We need the fixed half of a snap clasp on a plastic box. It carries a swinging loop and hides its spring.

Datum: centre of the ledge's underside, on the flat wall face; "out" is away from the wall.
- The ledge stands 1 mm out and takes the upward pull. Its ends turn down, 34.6 mm apart.
- Rivets, 2.5 mm with 5 mm heads: 13.4 mm either side, 6.1 mm down.
- Loop axis: 10 mm down, 2.8 mm out. Its flat cross bar is 0.5 x 1.6 mm, with legs 13.8 mm apart inside. Between your bearings the bar has an edge 10.4 mm wide that reaches 1.4 mm from the axis. The loop turns 186 degrees and must not drop out.
- Hairpin spring: 10 mm wide, from 1.2 to 5.4 mm out, 0.4 mm above the datum to 11.1 mm below. It pushes outward.

The loop pulls up with 45 N. Wiped with ethanol; visible. 20,000 a year.

One strip of 0.6 mm DC01 steel, stamped in a progressive die and nickel-plated, makes bearings, spring case and fixing together. It is a hat section 6 mm deep, 11 mm wide inside, with wings 34 mm across that push up against the ledge.

- **Keyholes:** the bar goes edgewise up a 0.7 mm slit and turns in a 1.8 mm eye; corner to corner it measures 1.68 mm. The eye is 0.25 mm longer downward, so the open bar can settle on the lower flap.
- **Flaps:** the upper one stops the spring's fold. The lower one is folded last, 1.6 mm under the axis. It shuts the case and keeps the bar clear of the slits. Reliefs at the sides let it lie flush.
- **Rivet holes:** slots 3.3 x 2.7 mm, long sideways to take up the scatter of four bends. Their 0.1 mm above and below leaves the pull to the ledge.

The model, in build123d:

```python
"""Clasp housing. As set, or with the lower flap still straight.

The origin is on the wall face at the housing's lower edge, 12.2 mm below the brief's datum; -Y is out, Z is up.
"""

from math import radians
from build123d import *

HOUSING_T, HOUSING_L, HOUSING_H, WING_CORNER = 0.6, 34, 12.2, 1.2
HAT_W, HAT_DEPTH = 12.2, 6
HAT_BEND, WING_BEND = 0.4, 0.6  # inside radii
FLAP_W, FLAP_L = 10, 4.7  # the lower flap is folded after fitting
HAT_CORNER = HAT_BEND + HOUSING_T
PIVOT_OUT, PIVOT_UP = 2.8, 2.2  # from the wall face and from the housing's lower edge
KEYHOLE_D, KEYHOLE_W = 1.8, 0.7  # the bar goes up the slit edgewise and turns in the eye
KEYHOLE_DROP = 0.25  # the eye is long downward, so that the lower flap carries the open bar clear of the slit
RIVET_X = 13.4
RIVET_SLOT_L, RIVET_SLOT_W = 3.3, 2.7  # in the wings, for the scatter of four bends
BELOW = (Align.CENTER, Align.MAX)
shut = True

t, side = HOUSING_T, (HAT_W - HOUSING_T) / 2
wing, front, r = -t / 2, t / 2 - HAT_DEPTH, HAT_BEND + t / 2
with BuildPart() as housing:
    with BuildSketch():
        with BuildLine() as hat:
            Polyline((-HOUSING_L / 2, wing), (-side, wing), (-side, front), (side, front), (side, wing), (HOUSING_L / 2, wing))
            fillet(hat.vertices().group_by(Axis.Y)[0], r)
            fillet(hat.vertices().group_by(Axis.Y)[-1].sort_by(Axis.X)[1:-1], WING_BEND + t / 2)
        trace(line_width=t)
    extrude(amount=HOUSING_H)
    ends = housing.edges().filter_by(Axis.Y).group_by(Axis.X)
    fillet(ends[0] + ends[-1], WING_CORNER)
    # the keyholes, and a relief that lets the lower flap lie flush
    with BuildSketch(Plane.YZ):
        with Locations((-PIVOT_OUT, PIVOT_UP)):
            Rectangle(KEYHOLE_W, PIVOT_UP, align=BELOW)
        with Locations((-PIVOT_OUT, PIVOT_UP - KEYHOLE_DROP / 2)):
            SlotCenterToCenter(KEYHOLE_DROP, KEYHOLE_D, rotation=90)
        with Locations((-HAT_DEPTH, 0)):
            Rectangle(2 * HAT_CORNER, 2 * HAT_CORNER)
    extrude(amount=HAT_W, both=True, mode=Mode.SUBTRACT)
    for z, way, folded in ((HOUSING_H, 1, True), (HAT_CORNER, -1, shut)):
        with BuildSketch(Plane.YZ):
            with BuildLine():
                if folded:
                    bend = JernArc((front, z), (0, way), r, -90 * way)
                    Line(bend @ 1, (FLAP_L - HAT_DEPTH, (bend @ 1).Y))
                else:
                    Line((front, z), (front, z - radians(90) * r - FLAP_L + HAT_CORNER))
            trace(line_width=t)
        extrude(amount=FLAP_W / 2, both=True)
    with BuildSketch(Plane.XZ), Locations((-RIVET_X, HOUSING_H / 2), (RIVET_X, HOUSING_H / 2)):
        SlotOverall(RIVET_SLOT_L, RIVET_SLOT_W)
    extrude(amount=t, mode=Mode.SUBTRACT)

result = housing.part
```
